This mount joins a pinger, small ballast plates and their streamlined cover to the belly of an underwater vehicle, around a lamp. It stands on a milled flat, the datum for height, which is sunk up to 2 mm into the round hull and has 5.5 mm corners; along x the flat is 24 mm wide from −1 to 38 mm and 40 mm wide from 38 to 108 mm, with M4 threads 7.2 mm deep at x 18 and 98. The lamp, 26 mm in diameter, screws into the hull at x 74, and the pinger, 15 x 45 mm, at x 33 has its outer end 70.5 mm from the flat, on the cover's floor. The cover's M4 screws arrive from both sides at x 8 and 98, height 10.5 mm, and at x 56, height 48.5 mm, through bosses that stand 22 mm apart at x 8 and 38 mm apart at the other two, and pass on 350 N when the vehicle is set down. Ballast needs two M4 screws from below, in sea water; 12 mounts are needed a year.

The block lives in the sea against an aluminium hull, so I mill it from acetal, which neither corrodes nor drives corrosion in the hull.

It is 107 mm long and 54 mm high, 22 mm wide aft and 38 mm forward, so it stays 1 mm inside the flat's sides and meets the cover's bosses. Its 5 mm outer corners clear those of the flat. The 6.5 mm inner corners suit a 12 mm cutter.

Two long M4 bolts pass right through to the hull. A 27 mm hole clears the lamp. The pinger stands in a blind 15.5 mm hole, 28.5 mm deep, and the rest of it projects to the cover's floor, which keeps it in. Ballast screws have 21 mm of thread.

Acetal threads need length. In the wide part the cover's side threads are 11.2 mm deep, 2.8 diameters, and stop short of the bolt. The narrow part is tapped straight through, so one hole serves both sides.

The model, in CadQuery:

```python
"""Pod block, the mount under the hull. It is drawn upside down: z points out of the hull and counts from the hull's axis, so the flat lies at z 112.5.
The brief's x 0 is x 473 here."""

import math
import cadquery as cq

PAD_R = 112.5  # the flat's distance from the hull's axis
FAIRING_WALL = 3
POD_BOTTOM = 186
POD_SCREWS = ((571, 123, 19), (529, 161, 19), (481, 123, 11))  # x, depth under the axis, the block's half width
POD_BLOCK = ((473, 580, 11), (520, 580, 19))
POD_BLOCK_BOTTOM, POD_BOLTS = 166.5, (491, 571)
POD_TRIM_SCREWS = (479, 526)
LAMP_X, LAMP_D = 547, 26
PINGER_X, PINGER_D, PINGER_LENGTH = 506, 15, 45
COARSE = {3: 0.5, 4: 0.7, 5: 0.8, 6: 1.0, 8: 1.25}
CLEARANCE = {3: 3.4, 4: 4.5, 5: 5.5, 6: 6.6}
SIDES = (-1, 1)


def bore(d, depth, thread=0, pitch=0):
    """A blind hole down -z from the origin, with its drill point. Depth is that of the full diameter."""
    r, core = d / 2, (d - pitch) / 2
    wall = [(r, -thread), (core, -thread)] if thread else []
    tip = [(core, -depth), (0, -depth - core * math.tan(math.radians(31)))]
    return (
        cq.Workplane("XZ")
        .polyline([(0, 0.6), (r, 0.6)] + wall + tip)
        .close()
        .revolve(360, (0, 0, 0), (0, 1, 0))
    )


def tapped(d, thread):
    return bore(d, thread + 2 * COARSE[d], thread, COARSE[d])


def block(widths):
    """Narrow aft and wide forward, to lie inside a fairing."""
    height = POD_BLOCK_BOTTOM - PAD_R
    body = cq.Workplane("XY")
    for x0, x1, half in widths:
        body = body.union(
            cq.Workplane("XY", origin=((x0 + x1) / 2, 0, PAD_R)).rect(x1 - x0, 2 * half).extrude(height)
        )
    step, narrow = widths[1][0], widths[0][2]
    inner = cq.selectors.BoxSelector(
        (step - 0.1, -narrow - 0.1, PAD_R), (step + 0.1, narrow + 0.1, POD_BLOCK_BOTTOM)
    )
    return body.edges("|Z and (<X or >X)").fillet(5).edges("|Z").edges(inner).fillet(6.5)


result = block(POD_BLOCK)

# Threads of 2.8 diameters in acetal; a narrow place is tapped right through.
for x, z, half in POD_SCREWS:
    if half < 14:
        result = result.copyWorkplane(cq.Workplane("XZ", origin=(0, -half, 0))).pushPoints([(x, z)]).hole(4)
    else:
        for side in SIDES:
            result = result.cut(
                tapped(4, 11.2).rotate((0, 0, 0), (1, 0, 0), -90 * side).translate((x, side * half, z))
            )

bottom = cq.Workplane("XY", origin=(0, 0, POD_BLOCK_BOTTOM))
result = result.copyWorkplane(bottom).pushPoints([(x, 0) for x in POD_BOLTS]).hole(CLEARANCE[4])
result = result.copyWorkplane(bottom).pushPoints([(LAMP_X, 0)]).hole(LAMP_D + 1)

for x in POD_TRIM_SCREWS:
    result = result.cut(tapped(4, 21).translate((x, 0, POD_BLOCK_BOTTOM)))

pinger_depth = PINGER_LENGTH + POD_BLOCK_BOTTOM - POD_BOTTOM + FAIRING_WALL
result = result.cut(bore(PINGER_D + 0.5, pinger_depth).translate((PINGER_X, 0, POD_BLOCK_BOTTOM)))
```
